Between a breaker's spring-loaded cradle and its light trip bar sits this lever, which must cut the holding force and let go without fail. From its pivot, when latched (y toward supply, z outward), the cradle's 1.5 mm thick nose pushes up at (3, 5.5) with an estimated 65 N; the trip bar's axis is at (-9, 7.7), and its steel catch offers a sill 6 mm below that axis, in a window 3.2 mm wide and 2.9 mm high, with 0.6 mm of bite. Once released it turns 12° and rests on the cradle's edge, an arc of 31 mm radius about (32.8, 13.9), until a spring of 2.4 mm inside diameter, pushing at z 12, returns it. It is joined to a 4.3 mm tube that runs on a pin, contacts are greased, and the yearly number is 200,000.

Force reduction comes from two levers in one flat plate. The ledge takes the cradle's push 3.4 mm from the pivot, and the toe rests on the catch at 9.3 mm: 65 × 3.4 / 9.3 = 24 N.

The ledge lies beside the pivot, not over it, so the cradle itself drives the latch out. Its 4° slope raises that lever from 3.0 to 3.4 mm. Even with friction of 0.3 at the ledge, 3.4 - 0.3 × 5.3 = 1.8 mm remains to turn it.

The slope also means that only the nose's corner touches. The latch is therefore blanked from 1.5 mm 16MnCr5, case hardened, and ground on the ledge.

The toe is 2 mm high, to pass the catch's window. A chin 0.6 mm behind its tip stops the catch and so sets the bite. The face above the ledge is cut to the cradle's arc, on which it rides while tripped. A small peg at the top holds the return spring.

CAD program (OpenSCAD, mm):

```openscad
// Latch.

$fn = 96;

CRADLE = [8.8, 44.2];
LATCH = [-24, 30.3];
TRIP = [-33, 38];
LATCH_FREE = 12;
CRADLE_T = 1.5;
HUB_D = 4.3;
LEDGE = [3, 5.5];
LEDGE_SLOPE = 4;
NIB_Z = 42.3;
LATCH_SEAT = 0.4;
NOSE = LATCH + LEDGE - CRADLE;
CATCH_R = 6;
CATCH_BITE = 0.6;
TOE_H = 2;

function polar(radius, angle) = radius * [cos(angle), sin(angle)];

function unit(v) = v / norm(v);

// The arc that rounds corner c between its neighbours a and b.
function rounded(a, c, b, r, steps = 16) =
    let (u = unit(a - c),
         v = unit(b - c),
         half = acos(u * v) / 2,
         centre = c + unit(u + v) * r / sin(half),
         first = c + u * r / tan(half) - centre,
         start = atan2(first.y, first.x),
         sweep = (cross(v, u) > 0 ? 1 : -1) * (180 - 2 * half))
    [for (i = [0 : steps]) centre + polar(r, start + sweep * i / steps)];

// A polygon; a third number rounds that corner.
module outline(corners) {
    n = len(corners);
    points = [for (c = corners) [c.x, c.y]];
    polygon([
        for (i = [0 : n - 1])
            each len(corners[i]) == 3
                ? rounded(points[(i + n - 1) % n], points[i], points[(i + 1) % n], corners[i][2])
                : [points[i]]
    ]);
}

// A flat blank about its middle plane, with [centre, diameter] of each hole.
module flat(t, holes) {
    rotate([90, 0, 90])
        linear_extrude(t, center = true)
            difference() {
                children();
                for (hole = holes)
                    translate(hole[0]) circle(d = hole[1]);
            }
}

root = LEDGE + polar(-0.8, LEDGE_SLOPE);
lip = LEDGE + polar(1.6, LEDGE_SLOPE);
toe = TRIP - [CATCH_BITE / 2, CATCH_R] - LATCH;
nib = NIB_Z - LATCH.y;
chin = toe.x + CATCH_BITE;  // the catch rests against it

module blank() {
    difference() {
        union() {
            outline([
                [2.8, 0], [root.x, root.y, 0.2], lip, [lip.x, nib - 0.8], [2.6, nib + 2, 0.8],
                [LATCH_SEAT, nib + 2, 0.3], [LATCH_SEAT, nib + 0.8], [-1, nib + 0.8, 0.5], [-1, nib - 0.8, 0.5],
                [LATCH_SEAT, nib - 0.8], [LATCH_SEAT, nib - 2.2, 0.5], [-2.5, toe.y + TOE_H + 0.6, 2],
                [toe.x, toe.y + TOE_H], toe, [chin, toe.y], [chin, -0.4, 0.5], [-2.8, -2.2]
            ]);
            circle(3.8);
        }
        // this face rides on the cradle's arc
        rotate(-LATCH_FREE)
            translate(CRADLE - LATCH)
                circle(norm(NOSE) + 0.02, $fn = 720);
    }
}

flat(CRADLE_T, [[[0, 0], HUB_D + 0.1]]) blank();
```
